- Middle housing of a fanless servo motor: holds the stator, joins the front flange to the rear bracket and helps to shed about 220 W.
- Datum: the motor's mounting face, distances to the rear. Angles run anticlockwise from the right, seen from the shaft's end.
- Flange seat at 14 mm, spigot 119.97 × 5 mm. Bracket seat at 126 mm, spigot 121.97 × 5 mm. Both carry O-rings.
- Steel stator stack, 122.15 mm across, from 29.5 to 83.5 mm; inserted from the rear. Its 6 × 6 × 14 mm key is centred at 76.5 mm, on top.
- Four M5 tie bolts on a 135 mm circle at 60° and every 90°; a 5 mm dowel at each end at 30°.
- M8 screw heads, 13 mm across, on a 145 mm circle at 45° and every 90°.
- Connector pedestal: flat seat 65 mm above the axis, 42.8 mm wide, from 66.9 to 123.5 mm, which covers the key and the earth screw; four M3 screws on a 31.75 mm square and a 29.7 mm grommet, both centred at 101.5 mm. Earth screw M4 at 76.8 mm, 12 mm to the right.
- Peak torque 28.5 N m; about 95 °C; coolant spray.
- 20,000 a year.

Everything that runs the full length has one section, so I extrude it in 6063: the bolt and dowel channels and the relieved corners come with the profile. It is then sawn, faced to 112 mm, bored, drilled and milled on top, and painted outside. The paint is masked under the earth lug, round the pedestal's four screws and at the spigots: the earth needs bare metal, and so do the fits.

The bore is 122 mm from the rear, which grips the stack by 0.15 mm. Aluminium outgrows steel by about 0.0014 mm per degree here, so the grip lasts to about 125 °C. In front the bore drops to 120 mm, and that step stops the stack.

The wall is 4 mm at the middle of each flat and 3.75 mm between the bore and a bolt channel. The pedestal's M3 screws stand off the centre line, where the wall has grown to about 6 mm and gives two diameters of thread. The corners are cut back 22 mm, and 25 mm up the flanks at the bottom, with radii that clear an M8 head by 0.4 mm. Shallow grooves run along all four sides.

The model, in CadQuery:

```python
"""Frame. z = 0 is the motor's mounting face and z points toward the shaft's end, so distances to the rear are negative here; x is to the right and y up, from the shaft's axis."""

import cadquery as cq

Z_FRAME = -14
Z_STACK = -29.5  # front face of the laminations
Z_POWER = -101.5  # axis of the power receptacle
Z_BRACKET = -126
LEAD_IN = 0.5
KEY_FIT = 0.03  # a keyway P9 is so much narrower than its key
SIZE = 130
TIE_PCD, TIE_ANGLE, TIE_M = 135, 60, 5
DOWEL_ANGLE = 30
DOWEL_HOLE = 5.3
NOTCH, NOTCH_R, EDGE_R = 22, 11.5, 1.2  # an M8 cap screw's head clears the upper corners by 0.4
LOW_NOTCH, LOW_NOTCH_R = 25, 16  # the lower corners are relieved higher up the flanks
SIDE_GROOVES, SIDE_GROOVE_W = (22.5, 28), 2.2
TOP_GROOVES, TOP_GROOVE_W = (25, 30.5, 36), 1.6  # repeated underneath
GROOVE_DEPTH, GROOVE_R = 1.2, 0.4
FRONT_BORE = 120
STATOR_D = 122
STATOR_KEY_B = 6
STATOR_KEY_L = 14
LEAD_HOLE = 30  # under the pedestal
Z_EARTH = -76.8
EARTH_SIDE = 12
EARTH_M = 4
CLEARANCE = {3: 3.4, 4: 4.5, 5: 5.5}
SHEETS, SHEET_T = 108, 0.5
STACK_L = SHEETS * SHEET_T
POWER = dict(flange=41.3, t=3.2, holes=31.75, thread=34.9, barrel=31.8, pin=2.4, pin_h=17.5, rings=((1, 0), (7, 9.5)))
SHELL_M = 3
Z_STACK_END = Z_STACK - STACK_L
Z_STATOR_KEY = Z_STACK_END + STATOR_KEY_L / 2
FRAME_L = Z_FRAME - Z_BRACKET


def rounded_bars(points, width, height, radius):
    """Bars with rounded corners, as long as the frame."""
    return rear.pushPoints(points).rect(width, height).extrude(FRAME_L).edges("|Z").fillet(radius)


def on_outside(edge):
    return max(abs(edge.Center().x), abs(edge.Center().y)) > SIZE / 2 - 0.01


def is_lip(edge):
    return on_outside(edge) and min(abs(edge.Center().x), abs(edge.Center().y)) < max(TOP_GROOVES) + TOP_GROOVE_W


rear = cq.Workplane("XY", origin=(0, 0, Z_BRACKET))

# The square with relieved corners, which leave room for the M8 mounting bolts.
frame = rear.rect(SIZE, SIZE).extrude(FRAME_L)
for y, high, radius in ((SIZE / 2, NOTCH, NOTCH_R), (-SIZE / 2, LOW_NOTCH, LOW_NOTCH_R)):
    frame = frame.cut(rounded_bars([(SIZE / 2, y), (-SIZE / 2, y)], 2 * NOTCH, 2 * high, radius))
frame = frame.edges("|Z").filter(on_outside).fillet(EDGE_R)

side_grooves = [(a * SIZE / 2, b * y) for y in SIDE_GROOVES for a in (1, -1) for b in (1, -1)]
top_grooves = [(a * x, b * SIZE / 2) for x in TOP_GROOVES for a in (1, -1) for b in (1, -1)]
frame = (
    frame.cut(rounded_bars(side_grooves, 2 * GROOVE_DEPTH, SIDE_GROOVE_W, GROOVE_R))
    .cut(rounded_bars(top_grooves, TOP_GROOVE_W, 2 * GROOVE_DEPTH, GROOVE_R))
    .edges("|Z")
    .filter(is_lip)
    .fillet(GROOVE_R)
)

for angle, hole in ((TIE_ANGLE, CLEARANCE[TIE_M]), (DOWEL_ANGLE, DOWEL_HOLE)):
    frame = frame.cut(rear.polarArray(TIE_PCD / 2, angle, 360, 4).circle(hole / 2).extrude(FRAME_L))

FRAME_BORE = [(FRONT_BORE / 2 + LEAD_IN, Z_FRAME), (FRONT_BORE / 2, Z_FRAME - 2 * LEAD_IN), (FRONT_BORE / 2, Z_STACK + (STATOR_D - FRONT_BORE) / 2),
              (STATOR_D / 2, Z_STACK), (STATOR_D / 2, Z_BRACKET + 2 * LEAD_IN), (STATOR_D / 2 + LEAD_IN, Z_BRACKET)]
bore = (
    cq.Workplane("XZ")
    .polyline([(0, Z_FRAME), *FRAME_BORE, (0, Z_BRACKET)])
    .close()
    .revolve(360, (0, 0, 0), (0, 1, 0))
)
frame = frame.cut(bore)

# the leads' opening, the pedestal's screws, the earth screw and the stator's key
openings = (
    cq.Workplane("XZ")
    .moveTo(0, Z_POWER)
    .circle(LEAD_HOLE / 2)
    .moveTo(0, Z_POWER)
    .rect(POWER["holes"], POWER["holes"], forConstruction=True)
    .vertices()
    .circle(SHELL_M / 2)
    .moveTo(EARTH_SIDE, Z_EARTH)
    .circle(EARTH_M / 2)
    .moveTo(0, Z_STATOR_KEY)
    .slot2D(STATOR_KEY_L, STATOR_KEY_B - KEY_FIT, 90)
    .extrude(-SIZE)
)

result = frame.cut(openings)
```
